This wheel takes 0.93 N m at stall, and up to 214 rpm without load, in grease, from a 9-tooth pinion of module 0.4, shift 0.5 and tip 4.65 mm, 9.25 mm away, and must turn 4.11 times slower than it. With the top of the output gear below as height 0, the driving teeth span -0.8 to 2.65, fixed bearing and bush faces lie at 2.8, and the hard pinion that the wheel drives offers a 5.635 mm toothed stub from a shoulder at 0.3 up to 2.65. The output shaft, 6.4 mm thick, stands 11.05 mm from the wheel's axis; 200,000 wheels are needed a year.

Nine teeth times 4.11 gives 37. A shift of -0.37 offsets most of the pinion's positive shift and brings the pair to 9.25 mm. The tip comes out at 15.3 mm, which passes the output shaft with 0.2 mm to spare.

The height between the output gear and the fixed faces is 2.8 mm. A wheel 2.2 mm thick keeps 0.3 mm on each side and uses the rest as tooth width, since the mesh carries 0.93 / 0.0074 = 126 N. That load asks for hard teeth, so the blank is 420 stainless, turned, reamed, hobbed on its bore and hardened.

The pinion's stub is equally hard and cannot cut its own grip. The bore is ground to 5.60 mm after hardening, for a friction fit 0.035 mm tight that works at any angle. Both mouths are chamfered, so the stub enters without scoring.

The part in FreeCAD (millimetres):

```python
"""Third wheel. Its underside, z = 0 here, lies at the brief's height 0.3."""

import math
import FreeCAD as App
import Part
from FreeCAD import Vector


class Gear:
    def __init__(self, module, teeth, shift, tip, backlash, angle=20):
        self.module = module
        self.teeth = teeth
        self.shift = shift
        self.tip = tip
        self.backlash = backlash
        self.angle = angle


WHEEL_3 = Gear(0.4, 37, -0.37, 15.3, 0.02)
WHEEL_CHAMFER, BORE_CHAMFER = 0.1, 0.1
WHEEL_3_BORE = 5.6
WHEEL_3_T = 2.2


def polar(radius, angle):
    return Vector(radius * math.cos(angle), radius * math.sin(angle), 0)


def turned(*points):
    """Round piece from the (diameter, z) corners of its half section."""
    corners = [Vector(d / 2, 0, z) for d, z in points]
    half = Part.Face(Part.makePolygon(corners + corners[:1]))
    return half.revolve(Vector(0, 0, 0), Vector(0, 0, 1), 360)


def root_d(gear):
    return gear.module * (gear.teeth - 2.5 + 2 * gear.shift)


def half_tooth(gear, radius):
    """Half the angle that a tooth takes at this radius."""
    pressure, pitch_r = math.radians(gear.angle), gear.module * gear.teeth / 2
    here = math.acos(min(1, pitch_r * math.cos(pressure) / radius))
    at_pitch = (math.pi / 2 + 2 * gear.shift * math.tan(pressure)) / gear.teeth - gear.backlash / (2 * pitch_r)
    return at_pitch + (math.tan(pressure) - pressure) - (math.tan(here) - here)


def tooth_gaps(gear, height):
    """The gaps between a gear's teeth; a tooth stands on +X."""
    root, tip = root_d(gear) / 2, gear.tip / 2 + 0.02
    foot = root + gear.module / 4
    start = max(foot, gear.module * gear.teeth / 2 * math.cos(math.radians(gear.angle)))
    step = 2 * math.pi / gear.teeth
    flanks = [[polar(r, step / 2 + side * (step / 2 - half_tooth(gear, r))) for r in (foot, start, 0.6 * start + 0.4 * tip, tip)] for side in (-1, 1)]
    edges = []
    for flank in flanks:
        if start > foot:
            edges.append(Part.LineSegment(flank[0], flank[1]).toShape())
        edges.append(Part.Arc(*flank[1:]).toShape())
    edges.append(Part.Arc(flanks[0][0], polar(root, step / 2), flanks[1][0]).toShape())
    edges += Part.makePolygon([flanks[0][-1], polar(tip + gear.module, step / 2), flanks[1][-1]]).Edges
    gap = Part.Face(Part.Wire(Part.sortEdges(edges)[0])).extrude(Vector(0, 0, height))
    return [gap.rotated(Vector(0, 0, 0), Vector(0, 0, 1), 360 * k / gear.teeth) for k in range(gear.teeth)]


def bore_corners(d, height):
    """A through bore with chamfered mouths, from the top down."""
    return [(d + 2 * BORE_CHAMFER, height), (d, height - BORE_CHAMFER), (d, BORE_CHAMFER), (d + 2 * BORE_CHAMFER, 0)]


def plain_outline(d, height, edge):
    return [(d - 2 * edge, 0), (d, edge), (d, height - edge), (d - 2 * edge, height)]


wheel = turned(*plain_outline(WHEEL_3.tip, WHEEL_3_T, WHEEL_CHAMFER), *bore_corners(WHEEL_3_BORE, WHEEL_3_T))
# half a pitch round, so that the seam falls in a gap and not on a tooth
wheel.rotate(Vector(0, 0, 0), Vector(0, 0, 1), 180 / WHEEL_3.teeth)
wheel = wheel.cut(tooth_gaps(WHEEL_3, WHEEL_3_T))

result = wheel
Part.show(result)
```
